- Backbone of a pipetting head, 200 a year: holds a plug-in pipette unit on a vertical slide.
- Datum: pipetting axis at the head's underside; x right, y back, z up, in mm.
- Slider: face at y 31.5, centre x 7, z 39.5; M3 threads 15 apart in x, 16 in z. The mast behind it is at y 41.5; the rail on it is 9 wide, centre x 7, and stands out to y 35 all along the lug's travel.
- Lead nut: axis x −8.5, y 33.5; body 9, flange below, M2.5 screws 15 apart.
- Unit's socket: 16 mm seat on the axis, 13.8 long; 4 mm pins at x ±15. All enter from below.
- Piston motor: stands at z 60, shaft down on the axis; pilot 22, M2.5 threads on a 23 square.
- A latch and a plunger move between z 14 and 55; the plunger slides on a face at y 23. The latch runs on two M3 shoulder screws in that face, at x ±14, z 39.5.
- Home switch: on the same face above the motor's seat, two M2 screws at x −3.75 and 5.75, z 69.9. A 4 mm peg on the plunger, at x 3.5, y 19.8, rises past z 60 to trip it.
- Cover: 38.8 wide inside; two M3 screws from the left, at y 18, z 7 and y 25, z 57.5.
- Cable clip: M3 screw from above at x −8, y 25.75, z 78.
- Loads: 80 N up on the socket, held by the nut; or 60 N up on the motor.

Socket, slide and both screw drives must stay true to each other, so I mill the frame in one piece from aluminium 6061 and anodise it. It is 38 mm wide, to fit the cover.

The base is 14 mm thick, which gives the socket its full seat. A lug at its rear left holds the lead nut and ends 1 mm short of the mast.

Pressing tips makes a couple of 80 × 33.5 = 2.7 N m between socket and nut, which the wall carries up to the slider. At 5.5 mm thick it sees 2,680 / (38 × 5.5² / 6) = 14 MPa. A pad 3 mm proud of the wall meets the slider. The slider's screws are sunk 3 mm, so the plunger slides past their heads.

The motor stands on a 5 mm shelf, where 60 N × 23 mm gives about 9 MPa. Its screws go in from below, and four 4.2 mm holes through the base let a driver reach them.

CAD program (build123d, mm):

```python
"""Head frame."""

from build123d import *

UP, DOWN, RIGHT, LEFT, BACK, FRONT = (0, 0, 1), (0, 0, -1), (1, 0, 0), (-1, 0, 0), (0, 1, 0), (0, -1, 0)
SIDES = (-1, 1)
CUT = Mode.SUBTRACT
PITCH = {2: 0.4, 2.5: 0.45, 3: 0.5, 4: 0.7, 5: 0.8, 8: 1.25}
CLEAR = {2.5: 2.9, 3: 3.4, 4: 4.5, 8: 9}
POST_X = 272
POST_Y = 217
POST_FLAT = 19
INNER_X = POST_X - POST_FLAT
DECK_T = 12.7
DECK_Z = 135
SEAT = 0.5
UNDER = DECK_Z - DECK_T
GUIDE_Z = 193
GUIDE_H = 50
TRACK_T = 3.04
SLIDERS = {12: (45.4, 27, 13, 3, 20, 20, 3.5), 9: (39.9, 20, 10, 2, 16, 15, 3)}  # length, width, height, gap, hole pitches, thread depth
NEMA = {17: (42.3, 31, 3), 14: (35, 26, 3), 11: (28, 23, 2.5)}  # flange, hole pitch, thread
PILOT_D = 22
SWITCH_TIP, SWITCH_T, SWITCH_HOLES, SWITCH_TRAVEL = (-2.5, 8.9), 6.4, 9.5, 1
GANTRY_Y, Y_RANGE, X_REACH, Z_RANGE = -86, (-21, 237), 188, (-60, 21)
Y_BELT_X = 181
SADDLE_L = 60
SADDLE_T = 12
SADDLE_Z = UNDER + SEAT - SLIDERS[12][2] - SADDLE_T
HANGER_W = 22
HANGER_T = 10
HANGER_X = Y_BELT_X + 5
SHAFT_Y, IDLER_Y = (GANTRY_Y + end + s * (SADDLE_L + HANGER_W) / 2 for end, s in zip(Y_RANGE[::-1], (1, -1)))
BEAM_Z = 330
BEAM_FLOOR = 5
CARRIAGE_X = (-14.5, 21.5)
HEAD_X, HEAD_Y, HEAD_Z, FRAME_W, BASE_H, WALL_Y, WALL_H, SHELF_Z = 52, -169.5, 378, 38, 14, (23, 28.5), 78, (55, 60)
MAST_Y = (41.5, 47.5)
Z_RAIL_X = 7
Z_RAIL_Z = 15.8
Z_SLIDER_Z = 39.5
Z_SCREW = (-8.5, 33.5)
NUT_HOLES = 15
Z_ENDS = [Z_SLIDER_Z + end + s * SLIDERS[9][0] / 2 for end, s in zip(Z_RANGE, SIDES)]
SOCKET_SEAT = 16
KEY_X = 15
KEY_HOLE = 4
LATCH_GUIDE = (14, 39.5)
PLUNGER_Z = 45
PLUNGER_H = 9
STRIKER = (3.5, WALL_Y[0] - SWITCH_T / 2)
NUT_T = 3


def at(points, way=UP, x=None):
    """Places at the points, with their z along way."""
    return [Location(Plane(p, x_dir=x, z_dir=way)) for p in points]


def grid(dx, dy, z=0, nx=2, ny=2):
    return [Pos((i - (nx - 1) / 2) * dx, (j - (ny - 1) / 2) * dy, z) for j in range(ny) for i in range(nx)]


def on(frames, places):
    """Each of the places in each of the frames."""
    return [f * p for f in (frames if isinstance(frames, list) else [frames]) for p in places]


def lift(places, height):
    return on(places, [Pos(0, 0, height)])


def flip(places):
    return on(places, [Rot(180, 0, 0)])


def slider_holes(width):
    return grid(*SLIDERS[width][4:6], SLIDERS[width][2])


def motor_holes(size):
    return grid(NEMA[size][1], NEMA[size][1])


def switch_at(tip, pointing, normal):
    """A microswitch on a face, by the point under the tip of its plunger."""
    return at([tip], normal, Vector(pointing).cross(Vector(normal)))[0] * Pos(-SWITCH_TIP[0], -SWITCH_TIP[1])


def switch_holes(switches):
    return on(switches, grid(SWITCH_HOLES, 0, ny=1))


BEAM = Pos(0, GANTRY_Y, BEAM_Z)
HEAD = Pos(HEAD_X, HEAD_Y, HEAD_Z)
Z_RAIL, Z_SLIDER = on(HEAD, at([(Z_RAIL_X, MAST_Y[0], z) for z in (Z_RAIL_Z, Z_SLIDER_Z)], FRONT, UP))
Z_NUT = HEAD * Pos(*Z_SCREW) * Rot(180, 0, 0)
PLUNGER = HEAD * Pos(0, 0, PLUNGER_Z)
PLUNGER_NUT = PLUNGER * Pos(0, 0, PLUNGER_H - NUT_T) * Rot(0, 0, 90)
SWITCHES = [switch_at((-HANGER_X - HANGER_T, SHAFT_Y - HANGER_W / 2 - SWITCH_TRAVEL, SADDLE_Z + 10.5), FRONT, LEFT),
            BEAM * switch_at((CARRIAGE_X[0] - X_REACH + SWITCH_TRAVEL, 23.2, BEAM_FLOOR), RIGHT, UP),
            HEAD * switch_at((0, MAST_Y[0], Z_ENDS[1] - SWITCH_TRAVEL), DOWN, FRONT),
            HEAD * switch_at((STRIKER[0], WALL_Y[0], SHELF_Z[1] + 1), DOWN, FRONT),
            switch_at((INNER_X - TRACK_T, 6.5 - POST_Y, GUIDE_Z - GUIDE_H / 2 + SWITCH_TRAVEL), UP, LEFT)]
NUT_SCREWS = on([Z_NUT, PLUNGER_NUT], grid(NUT_HOLES, 0, ny=1))
LATCH_GUIDES = at([(s * LATCH_GUIDE[0], WALL_Y[0], LATCH_GUIDE[1]) for s in SIDES], FRONT)
KEYS = grid(2 * KEY_X, 0, ny=1)
HOOD_HOLES = at([(-FRAME_W / 2, 18, BASE_H / 2), (-FRAME_W / 2, 25, sum(SHELF_Z) / 2)], LEFT)
LEAD_CLIPS = on(HEAD, [Pos(-8, sum(WALL_Y) / 2, WALL_H)] + at([(-CARRIAGE_X[1], sum(MAST_Y) / 2, -30)], LEFT, BACK) + at([(16.5, MAST_Y[1], 91)], BACK, RIGHT))


def within(frame, places):
    """Places of the product, as seen from a piece's own origin."""
    return on(frame.inverse(), places)


def span(size):
    return -size / 2, size / 2


def block(xs, ys, zs, mode=Mode.ADD):
    with Locations((xs[0], ys[0], zs[0])):
        Box(xs[1] - xs[0], ys[1] - ys[0], zs[1] - zs[0], align=Align.MIN, mode=mode)


def drill(places, d, depth):
    with Locations(*places):
        Cylinder(d / 2, depth, align=(Align.CENTER, Align.CENTER, Align.MAX), mode=CUT)


def tap(places, d, depth):
    """A blind thread, with the tap drill's run-on."""
    drill(places, d, depth)
    drill(places, d - PITCH[d], depth + 2 * PITCH[d])


front, back = WALL_Y
pad = MAST_Y[0] - SLIDERS[9][2]
with BuildPart() as part:
    block(span(FRAME_W), (-17.5, back), (0, BASE_H))
    block(span(FRAME_W), WALL_Y, (0, WALL_H))
    block(span(FRAME_W), (-14.5, back), SHELF_Z)
    block((-3.5, FRAME_W / 2), (back, pad), (25, SHELF_Z[1]))
    block((-FRAME_W / 2, 2), (back, MAST_Y[0] - 1), (0, BASE_H))
    drill([Pos(0, 0, BASE_H)], SOCKET_SEAT, BASE_H)
    drill(flip(KEYS), KEY_HOLE, BASE_H)
    drill(lift(motor_holes(11), BASE_H), 4.2, BASE_H)  # a driver reaches the motor's screws through these
    drill(LATCH_GUIDES, 3, pad - front)
    drill(within(HEAD, [Z_NUT]), 9.2, BASE_H)
    drill(within(HEAD, NUT_SCREWS[:2]), 2.5, BASE_H)
    for places, d in (([Pos()], PILOT_D + 0.2), (motor_holes(11), CLEAR[2.5]), ([Pos(*STRIKER)], 5.5)):
        drill(lift(places, SHELF_Z[1]), d, SHELF_Z[1] - SHELF_Z[0])
    screws = lift(within(HEAD, on(Z_SLIDER, slider_holes(9))), pad - front)
    drill(screws, CLEAR[3], pad - front)
    drill(screws, 6, 3)
    drill(within(HEAD, switch_holes(SWITCHES[3])), 2, back - front)
    tap(within(HEAD, LEAD_CLIPS[:1]) + HOOD_HOLES, 3, 7)

result = part.part
```
